A link in a cabinet terminal carries 24 A, and 300 A for 1 s, between two wire clamps; 2,000,000 are needed a year. Take the middle of its underside as datum, x along, y across and z up: the clamps sit at x = ±7.7, each a steel box 5.4 mm long, 2.7 mm wide and 4.5 mm high inside, which slips on over the link's end and presses a 0.5 to 4 mm² wire up against the underside with as much as 1,130 N, while a screw bears on the top at z = 1. Wires arrive from outside and must be led under the link; the plastic housing offers end slots that start at x = ±11.55, z = 0.15 and rise outward at 45°, two hold-down lugs 1 mm wide at x = ±4 that catch an edge at y = -1.25, 4.3 mm of room across (y = -2.25 to 2.05), and 5 mm below from x = -1.05 to 2.95, where an M2 bridge screw enters from above at x = 1.1.

The link must conduct well, pass through 2.7 mm boxes and guide the wires. I stamp it from 1 mm copper strip and tin it.

- **Ends:** 2.5 mm wide, leaving 0.1 mm a side in the clamps. Four grooves, 0.1 mm deep, across each underside grip the wire. They leave 2.25 mm², so 10.7 A/mm² at 24 A, acceptable over so short a length.
- **Tips:** turned up at 45° to lead the wire under and to rest in the housing's slots, which prop the ends against the screwdriver. The inside bend radius is 0.8 mm.
- **Middle:** 4.1 mm wide over 6.5 mm, ending 0.25 mm short of the lugs, which therefore press on the narrow ends. A notch 1.3 mm wide is cut in the front edge.
- **Bridge thread:** 1 mm of strip holds only 2.5 pitches of M2, so a collar drawn 0.6 mm downward makes it four. About 2.5 mm² of copper remains beside the hole.

CAD program (CadQuery, mm):

```python
"""Upper bar."""

from math import cos, radians, sin, tan
import cadquery as cq

LENGTH = 69.5
UPPER_SPAN = 15.4
BAR_T, BAR_R, BAR_W = 1, 0.8, 4.1
NECK_W = 2.5  # the ends that pass through the clamps
GROOVE_W, GROOVE_DEPTH, GROOVE_PITCH = 0.4, 0.1, 0.9  # coined across each end's underside to grip the wire
GROOVES = [GROOVE_PITCH * (n - 1.5) for n in range(4)]
TIP_AT, TIP_L, TIP_ANGLE = 3.5, 2.1, 45  # upturned tips, outboard of the screws
UPPER_WIDE = 6.5
UPPER_BRIDGE = 1.1
COLLAR_D = 2.65
COLLAR_H = 0.6
BRIDGE_THREAD = 2  # M2
UPPER_NOTCHES = [(-1.65, 1.3, 1)]  # in the front edge: x, width, depth


def bar_profile(span):
    """Corners of a bar's side view, before bending radii."""
    angle = radians(TIP_ANGLE)
    u, v = span / 2 + TIP_AT, BAR_T / 2
    tip_u, tip_v = u + TIP_L * cos(angle), v + TIP_L * sin(angle)
    du, dv = BAR_T / 2 * sin(angle), BAR_T / 2 * cos(angle)
    miter = BAR_T / 2 * tan(angle / 2)
    right = [
        (u + miter, 0),
        (tip_u + du, tip_v - dv),
        (tip_u - du, tip_v + dv),
        (u - miter, BAR_T),
    ]
    return right + [(-x, z) for x, z in reversed(right)]


UPPER_SEAT = cq.Plane(origin=(UPPER_BRIDGE, 0, BAR_T / 2))


def grooves(span):
    return [side * span / 2 + u for side in (-1, 1) for u in GROOVES]


# Bent strip
bar = (
    cq.Workplane("XZ")
    .polyline(bar_profile(UPPER_SPAN))
    .close()
    .extrude(BAR_W / 2, both=True)
)
bar = bar.faces("+Z").edges("|Y").fillet(BAR_R)
bar = bar.faces("<Z").edges("|Y").fillet(BAR_R + BAR_T)

# Outline seen from above
outline = (
    cq.Workplane("XY")
    .box(UPPER_WIDE, BAR_W, 10)
    .union(cq.Workplane("XY").box(LENGTH, NECK_W, 10))
)
for x, width, deep in UPPER_NOTCHES:
    outline = outline.cut(
        cq.Workplane("XY", origin=(x, -BAR_W / 2, 0)).box(width, 2 * deep, 10)
    )
bar = bar.intersect(outline)

# Threaded collar
bar = bar.union(
    cq.Workplane(UPPER_SEAT).circle(COLLAR_D / 2).extrude(-BAR_T / 2 - COLLAR_H)
)
bar = bar.cut(cq.Workplane(UPPER_SEAT).circle(BRIDGE_THREAD / 2).extrude(5, both=True))

# Wire grooves
bar = bar.cut(
    cq.Workplane("XY")
    .pushPoints([(x, 0) for x in grooves(UPPER_SPAN)])
    .box(GROOVE_W, NECK_W, 2 * GROOVE_DEPTH)
)

result = bar
```
